Design the hub that ties a motor shaft to its brake disc. The shaft's seat is 22 mm, with a round-ended key 6 × 6 × 10 standing 2.5 mm out of it. A 23.8 mm shoulder lies in front and a circlip 17 mm behind it.

The disc is 1.5 mm thick and runs 2 mm behind the shoulder, floating 0.2 mm. It has 24 inner slots from 34.6 to 38.6 mm diameter, 3.2 mm wide at the inside and 1.7 at the outside. The brake's other parts leave the hub a 39.5 mm bore.

At assembly the released disc arrives from the rear, unseen and a little off centre, and must find the hub. The brake slips at 12.2 N m. We build 10,000 motors a year.

Teeth, bore and keyway all run straight through, so the hub can be pressed from steel powder and sintered with its teeth finished. Cutting 24 teeth on each of 10,000 hubs would take far longer.

The teeth go from 34 to 38 mm diameter, which leaves 0.15 mm a side in the disc's slots. The disc floats freely, at the price of about 1° of rock. Outside, 0.75 mm stays clear in the 39.5 mm bore.

The rear end is coned at 45° down to 31 mm, smaller than the disc's 34.6 mm opening, so the disc centres itself before the teeth meet. The cone is turned after sintering: it runs out at the teeth's outline without a flat land, and would leave a powder punch with a knife edge.

The bore is 22.03 mm, a sliding fit. The key is the most heavily loaded spot: 12.2 N m at 11 mm is 1,110 N on a straight flank of only 4 by 2.5 mm, about 110 MPa. Over the keyway 3.0 mm of wall remains, and 1.4 mm over its corners at the coned end.

The model, in CadQuery:

```python
"""Brake hub."""

from math import cos, degrees, radians, sin
import cadquery as cq

LEAD_IN = 0.5
KEY_W = 6
KEYWAY_DEPTH = 3.5
HUB_SEAT_D = 22
HUB_L = 17
HUB_NOSE_D = 31
SPLINES = 24
SPLINE_ROOT_D = 34
SPLINE_TIP_D = 38
SPLINE_ROOT_W = 3.1
SPLINE_TIP_W = 1.6


def polar(r, angle):
    return r * cos(radians(angle)), r * sin(radians(angle))


def section(*points):
    """Half of a round piece, as (radius, z)."""
    return cq.Workplane("XZ").polyline(points).close()


def chamfered_bore(d, length):
    """Each chamfer ends in a land, so that a powder punch can form it."""
    mouth = [(0, 0), (d / 2 + LEAD_IN + 0.2, 0), (d / 2 + 0.2, LEAD_IN), (d / 2, LEAD_IN)]
    half = section(*mouth, *[(r, length - z) for r, z in mouth[::-1]])
    return half.revolve(360, (0, 0), (0, 1))


def splined_blank(length):
    """The teeth by which the hub drives the brake disc."""
    root, tip = SPLINE_ROOT_D / 2, SPLINE_TIP_D / 2
    wide, narrow = degrees(SPLINE_ROOT_W / 2 / root), degrees(SPLINE_TIP_W / 2 / tip)
    tooth = [(root, -wide), (tip, -narrow), (tip, narrow), (root, wide)]
    outline = [polar(r, 360 * k / SPLINES + a) for k in range(SPLINES) for r, a in tooth]
    return cq.Workplane("XY").polyline(outline).close().extrude(length).edges("|Z").fillet(0.4)


def hub_bore(d, length):
    """The bore with its keyway to DIN 6885."""
    keyway = cq.Workplane("XY").box(
        KEY_W + 0.03,
        HUB_SEAT_D / 2 + KEY_W - KEYWAY_DEPTH + 0.3,
        length,
        centered=(True, False, False),
    )
    return chamfered_bore(d, length).union(keyway)


HUB_BORE = HUB_SEAT_D + 0.03


def make_brake_hub():
    """The coned nose of its teeth centres the released disc."""
    nose, r = HUB_NOSE_D / 2, SPLINE_TIP_D / 2 + 1
    cone = section((nose, HUB_L), (r, HUB_L + nose - r), (r, HUB_L)).revolve(360, (0, 0), (0, 1))
    return splined_blank(HUB_L).cut(cone).cut(hub_bore(HUB_BORE, HUB_L))


result = make_brake_hub()
```
